We need a rear cover for the motor in a robot's torso joint. It carries the rotor's rear bearing and has the brake behind it.

Zero is the end face of the motor barrel, plus to the rear. The barrel is 83.4 mm outside and 69.04 mm inside, with three M3 threads on a 76.5 mm circle. The winding ends at −3. The bearing is a 6805 (25 x 37 x 7 mm), from −1 to +6; the front one, 35 mm away, is fixed. The shaft is steel, 25 mm across here.

The brake's flat face sits at +8. Its three screws pass through to the barrel, and it reacts 3 N m. Three motor leads, in sleeves of 4 mm, pass at radius 31 mm, 5.2 mm apart along the arc, centred 200° from the first screw. The joint warms by up to 60 °C. Make nine a year.

The bearing must run true to the barrel, so the cover centres itself with a spigot, 69 mm across and 2 mm high. That stops 1 mm short of the winding. Spigot and bearing seat are turned in 7075, and the holes are drilled afterwards.

The plate is 8 mm thick, which fills the space up to the brake. The brake's own three screws clamp both parts, so the cover only needs clearance holes.

The front bearing is fixed, so this one has to float. Its seat ends 0.1 mm behind it. Aluminium outgrows the steel shaft by about 11.5 x 10⁻⁶ x 35 x 60 = 0.02 mm, and the seat slides along the bearing by that much. A 1.9 mm lip with a 33 mm bore closes the seat and stays 4 mm clear of the shaft.

The lead holes leave 1.5 mm of metal to the spigot's edge.

The part in FreeCAD (millimetres):

```python
"""Large motor cover. z runs to the rear from the joint's output face, so the brief's zero, the end face of the barrel, is at z = 102."""

import math
import FreeCAD as App
import Part
from FreeCAD import Vector

PILOT = 84
STATOR = 69
BARREL_END = 102
REAR_BEARING_Z = 101
COVER_END = 110
ROTOR_BEARING = (25, 37, 7)
LEAD_HOLE, LEAD_PITCH, LEAD_TURN = 4, 5.2, 200  # a bush for each phase
CLEAR_M3 = 3.4
DOWN = Vector(0, 0, -1)


def sin(degrees):
    return math.sin(math.radians(degrees))


def cos(degrees):
    return math.cos(math.radians(degrees))


def circle(pcd, count, z, turn=0):
    """Points on a bolt circle."""
    return [Vector(pcd / 2 * cos(turn + 360 * k / count), pcd / 2 * sin(turn + 360 * k / count), z) for k in range(count)]


def contour(profile):
    """Corners of a turned profile, which is given as (diameter, z) or (diameter, z, chamfer)."""
    points, corners = [Vector(p[0] / 2, 0, p[1]) for p in profile], []
    for k, (point, given) in enumerate(zip(points, profile)):
        beside = (points[k - 1], points[(k + 1) % len(points)])
        corners += [point + (other - point).normalize() * given[2] for other in beside] if len(given) > 2 else [point]
    return corners


def turned(profile):
    corners = contour(profile)
    half = Part.Face(Part.makePolygon(corners + corners[:1]))
    return half.revolve(Vector(0, 0, 0), Vector(0, 0, 1), 360)


def holes(d, points, depth):
    return [Part.makeCylinder(d / 2, depth, p, DOWN) for p in points]


def lead_ways():
    """Where the three motor leads pass the cover and the brake."""
    r = (STATOR - 7) / 2
    return [circle(2 * r, 1, COVER_END, LEAD_TURN + math.degrees(k * LEAD_PITCH / r))[0] for k in (-1, 0, 1)]


def motor_cover_profile():
    _, seat, width = ROTOR_BEARING
    floor = REAR_BEARING_Z + width + 0.1  # the rear bearing floats
    return [(seat + 0.01, BARREL_END - 2, 0.4), (STATOR, BARREL_END - 2, 0.5), (STATOR, BARREL_END), (PILOT - 0.6, BARREL_END, 0.4), (PILOT - 0.6, COVER_END, 0.4),
            (seat - 4, COVER_END, 0.3), (seat - 4, floor), (seat + 0.01, floor)]


def motor_cover_holes():
    cover_pcd = (PILOT + STATOR) / 2
    return holes(CLEAR_M3, circle(cover_pcd, 3, COVER_END), COVER_END - BARREL_END) + holes(LEAD_HOLE, lead_ways(), COVER_END - BARREL_END + 2)


def make_motor_cover():
    return turned(motor_cover_profile()).cut(motor_cover_holes())


result = make_motor_cover()
Part.show(result)
```
